This base carries a laser positioning system on a bench of 1,100 × 1,100 mm in a dry room, and 20 are needed a year at low cost. A metal plate of 768 × 768 × 15 mm lies in it with its upper face 36 mm above the bench, held by four M6 screws at ±352 mm from the centre both ways; plate and equipment weigh about 68 kg. A cable loop sweeps out to 411 mm from the centre, 7 mm above the plate's face, and must stay over the base, which itself stands on nine rubber feet, 40 mm across and 3 mm high, in a 3 × 3 pattern at 352 mm pitch.

The base needs area more than strength, so I rout it from MDF and paint it. At 950 mm square it reaches 475 mm from the centre, 64 mm beyond the cable loop, and still fits the bench.

A 780 mm pocket leaves 6 mm around the plate. Its floor is 21 mm above the bench, and the rim ends at 35 mm, 1 mm below the plate's face, so nothing sweeping over the plate can touch it. The floor is 20 mm thick and has a foot under every 352 mm of span.

M6 threads won't last in MDF. Four 9 mm holes, 15 mm deep, take screw-in metal sleeves. The feet sit in recesses 41 mm across and 2 mm deep, which leaves 1 mm of rubber showing. The upper edges get a 1 mm chamfer.

The model, in CadQuery:

```python
"""Plinth."""

import cadquery as cq

PLINTH, PLINTH_T, PLINTH_POCKET = 950, 35, 780
BOARD_TOP = 36
BOARD_T = 15
BOARD_BOLT = 352
INSERT_L = 13
INSERT_PILOT = 9
RUBBER_FOOT, PLINTH_LIFT = (40, 33.6, 3), 1  # nine feet stand this far out of their recesses

PLINTH_FEET = [(a * BOARD_BOLT, b * BOARD_BOLT) for a in (-1, 0, 1) for b in (-1, 0, 1)]


floor = BOARD_TOP - BOARD_T

pocket = (
    cq.Workplane("XY")
    .workplane(offset=floor)
    .rect(PLINTH_POCKET, PLINTH_POCKET)
    .extrude(PLINTH_T - floor)
    .edges("|Z")
    .fillet(5.5)  # round corners
)
inserts = (
    cq.Workplane("XY")
    .workplane(offset=floor)
    .rarray(2 * BOARD_BOLT, 2 * BOARD_BOLT, 2, 2)
    .circle(INSERT_PILOT / 2)
    .extrude(-(INSERT_L + 2))
)
feet = (
    cq.Workplane("XY")
    .pushPoints(PLINTH_FEET)
    .circle((RUBBER_FOOT[0] + 1) / 2)
    .extrude(RUBBER_FOOT[2])
)

plinth = (
    cq.Workplane("XY")
    .workplane(offset=PLINTH_LIFT)
    .rect(PLINTH, PLINTH)
    .extrude(PLINTH_T - PLINTH_LIFT)
    .cut(pocket)
    .faces(">Z")
    .edges()
    .chamfer(1)
    .cut(inserts)
    .cut(feet)
)

result = plinth
```
